One of these sits at each end of a motor's rotor and lets the shop correct up to 150 g·mm of imbalance in any direction by adding weight. It goes on a steel shaft seat of 50.05 mm, lies against the ends of magnets that fill radii 42 to 50 with alternating poles, and has to pass through a 102 mm stator bore when the rotor is fitted. The rotor turns at 3,000 rpm and reaches 110 °C; 6,000 rings are needed each year.

A steel ring would bridge neighbouring magnet poles and waste their field, so this one is aluminium, turned from tube.

Aluminium grows faster than the shaft. The bore is 49.96 mm, which gives 0.09 mm of interference cold and about 0.04 mm at 110 °C, so the ring doesn't work loose.

Weight is added as steel pins in twelve 5 mm holes on an 80 mm circle. A pin 8 mm long weighs 1.23 g and gives 1.23 × 40 = 49 g·mm. Six neighbouring pins add up to 190 g·mm, above the 150 asked. The outside is 98 mm, 2 mm clear of the stator bore all round.

The part in build123d (millimetres):

```python
"""Balance ring."""

from math import radians, tan
from build123d import *

CORE_BORE, CORE_FIT, BALANCE_T, BALANCE_D = 50, 0.05, 8, 98
BALANCE_FIT = 0.09  # aluminium on steel: 0.04 is left at 110 C
BALANCE_BORE = CORE_BORE + CORE_FIT - BALANCE_FIT
BALANCE_HOLES, BALANCE_CIRCLE, BALANCE_PIN = 12, 80, 5


def outline(corners, plane=Plane.XY):
    """A closed sketch through corners, each (u, v) or (u, v, radius)."""
    points, runs = [Vector(c[:2]) for c in corners], []
    for k, corner in enumerate(corners):
        back, on = (points[k - 1] - points[k]).normalized(), (points[(k + 1) % len(points)] - points[k]).normalized()
        reach = corner[2] / slope(back.get_angle(on) / 2) if len(corner) == 3 else 0
        runs.append((points[k] + back * reach, points[k] + on * reach, -back))
    with BuildSketch(plane) as sketch:
        with BuildLine():
            for (start, end, heading), (following, *_) in zip(runs, runs[1:] + runs[:1]):
                if start != end:
                    TangentArc(start, end, tangent=heading)
                if end != following:
                    Line(end, following)
        make_face()
    return sketch.sketch


def half_section(corners):
    return outline(corners, Plane.XZ)


def ring_section(bore, outside, z0, z1, edge=0.0):
    a, b = bore / 2, outside / 2
    if not edge:
        return half_section([(a, z0), (b, z0), (b, z1), (a, z1)])
    return half_section([(a + edge, z0), (b - edge, z0), (b, z0 + edge), (b, z1 - edge), (b - edge, z1), (a + edge, z1), (a, z1 - edge), (a, z0 + edge)])


def slope(angle):
    return tan(radians(angle))


RING_EDGE = 0.6

with BuildPart() as ring:
    revolve(ring_section(BALANCE_BORE, BALANCE_D, 0, BALANCE_T, RING_EDGE), Axis.Z)
    with PolarLocations(BALANCE_CIRCLE / 2, BALANCE_HOLES):
        Hole(BALANCE_PIN / 2)  # for balancing pins

result = ring.part
```
